In the two largest joints of a robot arm, a crossed roller bearing (80 × 120 × 16 mm) sits in a steel case, and this part must hold its outer ring in place and carry the joint's output seal. Measured from the case's front face, the ring begins at 8 mm. Around it lies a land at 8.3 mm, in a recess of 140 mm diameter, with sixteen M5 threads on a 129 mm circle. The seal is 90 × 110 × 5 mm and runs on the hub; nothing may touch the bearing inside 107 mm diameter. The next link turns 1 mm in front of the case, and the bearing sees tilting moments up to 841 N m. The joint is greased inside and dusty outside; 240 are needed a year.

The part is a flat ring that clamps, holds a seal and ends level with the case's face. I turn it from thick C45 tube and blacken it.

It is 8 mm thick, so it meets the bearing while 0.3 mm stays open over the land. The screws therefore press on the ring and not on the case. The outside is 139.92 mm, a sliding fit in the recess.

The seal's seat is 110 mm across and 5 mm deep. Behind it a 3 mm lip reaches in to 107 mm, which stops the seal and bears on the outer ring only.

Since a link passes 1 mm away, the screw heads are sunk 5.2 mm, which leaves 2.8 mm of steel under them. The tilting moment loads the worst screw with 4 × 841 / (16 × 0.129) = 1.6 kN. Tightened to 3 N m, an M5 pulls with about 3 kN, so the cap stays down without heavy bending.

The part in build123d (millimetres):

```python
"""Bearing cap 40. Clamps the output bearing's outer ring and holds the output seal."""

from itertools import accumulate
from build123d import *

SEAM_GAP = 1
BAND_T = 1.5
BAND_FIT = 0.988
RIM_STEP = 4.5
RIM_PLAY = 0.3
SLIP = 0.04
BEARING_SLIP = 0.03
CLEARANCE = {2.5: 2.9, 3: 3.4, 4: 4.5, 5: 5.5, 6: 6.6, 8: 9, 10: 11, 12: 13.5}  # ISO 273, medium
CAP_HEAD = {3: (5.5, 2.5), 4: (7, 3), 5: (8.5, 4), 6: (10, 5), 8: (13, 6), 10: (16, 8), 12: (18, 10)}  # ISO 4762: head, key


class Drive:
    """One size of joint drive. z runs from the case's front face into the case."""

    ball_w, inner_seal_w, plate_length, tube_bearing_w = 7, 4, 13, 4
    sensor_recess, generator_hub, brake_pilot_h, brake_hub_h = 2, 7, 1.5, 7.5
    brake_hub_wall, brake_play = 2, 0.15  # at each flat of the brake hub's hexagon
    tie_t, tie_h, spokes = 1, 8, 16
    z_stem_groove = 2
    cap_gap = 0.3  # the cap bears on the outer ring alone: 0.2 is left under it with the narrowest ring (0 / -0.1)
    wedge, clamp_play = 15, 0.5  # the cone on the hub's flange; room for the clamp to draw in
    cord, groove_w, groove_depth = 1.5, 2, 1.15  # O-rings are greased, and squeezed by 15 to 25%

    def __init__(self, like=None, **sizes):
        vars(self).update(vars(like) if like else {}, **sizes)
        self.z_hub = -SEAM_GAP - self.hub_t
        self.z_cone, self.z_face, self.z_heel, self.z_clamp = (-SEAM_GAP - run for run in accumulate(self.coupling))  # clamp's lip, hub's flange, link's flange, clamp's lip
        self.z_link, self.z_hub_groove = self.z_clamp - self.clamp_play, self.z_face - 1.5 - self.groove_w
        self.clamp_slot = self.clamp_screw[0] + 1
        self.z_sensor = self.z_hub + self.sensor_recess - self.sensor_t
        self.z_nut = self.cap_t + self.roller[2]
        self.z_groove = self.flange_t + 6
        self.z_boss = self.z_spline - self.cup
        self.z_plate = self.z_spline + self.spline_w
        self.z_stack = self.z_plate + self.plate_pilot + 1 + self.winding
        self.z_wall = self.z_stack + self.stack + self.winding + 2
        self.z_back = self.z_wall + self.wall_t
        self.z_brake = self.z_back + self.brake_h
        self.z_ring = self.z_brake + 1 + self.ring_t
        self.z_tube_bearing = self.z_ring - self.tube_bearing_w
        self.z_tube_seal = self.z_tube_bearing - self.tube_seal[1]
        self.z_board = self.z_brake + self.standoff
        self.z_lead = self.z_wall - self.winding / 2 - 1
        self.rear_d, self.hub_bore, self.rim_bore = self.spline_d + 5, self.stem + 0.2, self.rim - 4 * RIM_STEP
        self.case_top = self.z_plate + self.plate_t + self.motor_flange_t
        self.band_wall = round(self.od / 2 - (self.od / 2 - BAND_T) * BAND_FIT, 1)
        self.rim_seal_d = round(self.rim - 2 * RIM_STEP + RIM_PLAY - 1.75 * self.cord, 1)
        self.hub_seat, self.end_seat, self.ring_seat, self.ball_seat = self.shaft - 1, self.shaft - 2, self.shaft + 4, self.ball_d + BEARING_SLIP


SIZE_40 = Drive(  # J1 and J2; case, cap, hub and plate are steel
    name="40", size=40, od=166, flange_t=13, flange_pcd=153, flange_screw=(5, 20, 12), flange_dowel=(5, 12), case_d=142, collar=19,
    spigot=118, waist=133, ridge=141, coupling=(3.5, 5, 6.5, 4.5), clamp_screw=(4, 20), hub_dowel=(5, 12), hub_t=16, thread=(78, 1), nut=(94, 7),
    roller=(80, 120, 16), shoulder=107, throat=105, cap_d=140, cap_t=8, cap_pcd=129, cap_screw=(5, 12, 16), seal=(90, 110, 5),
    sensor_d=114, sensor_t=10, stem=68, window=(11, 80), sensor_pcd=103, sensor_screw=(6, 20, 12), dowel=(6, 16),
    z_spline=67, spline_d=135, spline_w=17, spline_pcd=120, spline_screw=(8, 45, 16), teeth_d=101.6, spline_seal=(107, 1), spline_groove=(1.5, 0.75),
    cup=34, boss=(64, 32, 7), boss_pcd=50, boss_screw=(10, 20, 8), set_screw=(4, 6),
    plate_t=7, plate_pilot=9, motor_flange_t=7, can_d=106, wall_t=11, stator=(100, 75), rotor_bore=62, stack=42, winding=7, lead_hole=8.5,
    shaft=30, shaft_bore=22, ball_d=42, inner_seal_d=40, tube=(20, 2), tube_seal=(26, 4), tube_bearing_d=27, eye=17, trunk_x=0, lead_x=5.25, trunk_d=6.3,
    brake_d=94, brake_h=19, brake_pcd=84, brake_screw=(4, 25, 3), tie_reach=14, standoff=18, ring_t=4, rings=(54, 36),
    board_d=124, board_flat=44, sockets=(27, 42, 47, 54.5, 27), pegs=21, plug_pass=(29, 15), rim=150, dome=[(146, 10), (126, 23), (88, 32)],
    motor_nm=5.8, amps=24, brake_nm=5, gear_nm=586, gear_peaks={120: 802, 160: 841},
    grams=dict(spline=850, flex=220, wave=510, stack=820, windings=380, rotor=410, outer=402, inner=298, brake=680, disc=55, hub=15))
FLIP = Rot(180, 0, 0)


def profile(*corners):
    """The half section of a turned piece, from corners (diameter, z) or (diameter, z, chamfer)."""
    spots, points = [Vector(c[0] / 2, c[1]) for c in corners], []
    for k, (corner, spot) in enumerate(zip(corners, spots)):
        sides = (spots[k - 1], spots[(k + 1) % len(spots)])
        points += [spot + (side - spot).normalized() * corner[2] for side in sides] if corner[2:] else [spot]
    with BuildSketch(Plane.XZ) as section:
        with BuildLine():
            Polyline(points, close=True)
        make_face()
    return section.sketch


def circle_of(pcd, count, z, start=0, front=False):
    """Places on a bolt circle; each looks out of the face, toward +z or, on a front face, toward -z."""
    return [Rot(0, 0, start + 360 * k / count) * Pos(pcd / 2, 0, z) * (FLIP if front else Location()) for k in range(count)]


def cut(places, *corners):
    """Sinks one hole of the given half section at each place."""
    tool = Solid.revolve(profile(*corners).face(), 360, Axis.Z)
    with Locations(places):
        add(tool, mode=Mode.SUBTRACT)


def counterbored(seats, m, above, below, head=None):
    """Clearance holes under the seats of screw heads, with room for the heads above them."""
    room = (head or CAP_HEAD[m][0]) + 0.5
    cut(seats, (0, above), (room, above), (room, 0), (CLEARANCE[m], 0), (CLEARANCE[m], -below), (0, -below))


def cap_seats(s):
    m, _, count = s.cap_screw
    return circle_of(s.cap_pcd, count, m + 0.2, front=True)


s = SIZE_40

_, seal_d, seal_w = s.seal
with BuildPart() as cap:
    revolve(profile((seal_d, 0, 0.5), (s.cap_d - 2 * SLIP, 0, 0.3), (s.cap_d - 2 * SLIP, s.cap_t, 0.5), (s.shoulder, s.cap_t, 0.3), (s.shoulder, seal_w), (seal_d, seal_w)))
    counterbored(cap_seats(s), s.cap_screw[0], s.cap_t, s.cap_t)

result = cap.part
```
